- Four of these hold the two 70 mm pivot pins of a rockbreaker's arm, one at each end of each pin. 240 a year.
- Each is welded into a 20 mm steel plate. Datum: the plate's inner face, on the pin's axis.
- Inside, the turning tube ends 5 mm from the plate. A 2 mm thrust washer must run between tube and boss with 0.5 mm to spare.
- Outside, two of the four have a 25 mm doubler plate round them.
- A 10 mm keeper plate, which stops the pin turning, bolts to the outer end of one boss on each pin, with two M12 bolts, 38 mm either side of the axis and 50 mm below it.
- Load: up to 178 kN from the pin on each of these parts, across the axis, when the driver pries.
- Both bosses of a pin must line up after welding.

The boss is 52.5 mm long, 50.5 of it between the bore's chamfers, so the pin bears on it with 178,000 / (70 × 50.5) = 50 MPa. Structural steel S355 takes that and can be welded to the plate.

It is turned in two steps. A 100 mm spigot, 22.5 mm long, passes through the plate and stands 2.5 mm proud inside, which gives the washer its face. Outside, a 170 mm flange, 30 mm thick, spreads the load and can be welded all round. It stands 5 mm above a 25 mm doubler, so the keeper lies clear.

All four have the M12 holes, so one part serves either end. They sit 63 mm from the axis. That is clear of the spigot, with 16 mm of metal left to the flange's edge.

Welding pulls the plates about. So the bore is left small, at 67 mm, and finished in line with its partner afterwards. Turned to 70 mm at the start, it would leave nothing to cut. At 67 mm it leaves 1.5 mm a side, to be bored out to 70 mm after welding, by a portable boring bar that runs through both bosses, and the 1 mm chamfers are then cut afresh.

The part in build123d (millimetres):

```python
"""Main boss. z = 0 is the spigot's inner end, 2.5 mm inside the plate's inner face (the datum); z points outward, and the keeper's holes lie toward -y."""

from build123d import *

CHEEK_T = 20
MAIN_PIN = 70
BORING_STOCK = 1.5  # a side, bored out in line with the partner after welding
SIDE_GAP = 2.5
MAIN_SPIGOT_D = 100
MAIN_FLANGE_D = 170
MAIN_FLANGE_T = 30
MAIN_BOSS = CHEEK_T + SIDE_GAP + MAIN_FLANGE_T
KEEPER_BOLTS = ((-38, -50), (38, -50))
UPWARD = (Align.CENTER, Align.CENTER, Align.MIN)


def contour(steps, grooves=(), lead_in=1, inside=False):
    """Points (radius, z) along steps (diameter, from, to), with grooves given alike and a chamfer at each end."""
    points = [p for d, a, b in steps for p in ((d / 2, a), (d / 2, b))]
    for d, a, b in grooves:
        k = next(k for k in range(len(points) - 1) if points[k][1] <= a < points[k + 1][1])
        points[k + 1:k + 1] = [(points[k][0], a), (d / 2, a), (d / 2, b), (points[k][0], b)]
    if not lead_in:
        return points
    (r0, z0), (r1, z1), flare = points[0], points[-1], lead_in if inside else -lead_in
    return [(r0 + flare, z0), (r0, z0 + lead_in), *points[1:-1], (r1, z1 - lead_in), (r1 + flare, z1)]


def bore(steps, grooves=(), lead_in=1):
    return contour(steps, grooves, lead_in, inside=True)


def turned(outside, inside=None):
    """A round piece about z between two contours."""
    inside = inside or [(0, outside[0][1]), (0, outside[-1][1])]
    with BuildPart() as piece:
        with BuildSketch(Plane.XZ):
            with BuildLine():
                Polyline(*outside, *reversed(inside), close=True)
            make_face()
        revolve(axis=Axis.Z)
    return piece.part


with BuildPart() as boss:
    add(turned(contour([(MAIN_SPIGOT_D, 0, MAIN_BOSS - MAIN_FLANGE_T), (MAIN_FLANGE_D, MAIN_BOSS - MAIN_FLANGE_T, MAIN_BOSS)]), bore([(MAIN_PIN - 2 * BORING_STOCK, 0, MAIN_BOSS)])))
    with Locations(*KEEPER_BOLTS):
        Cylinder(6, MAIN_BOSS, align=UPWARD, mode=Mode.SUBTRACT)

result = boss.part
```
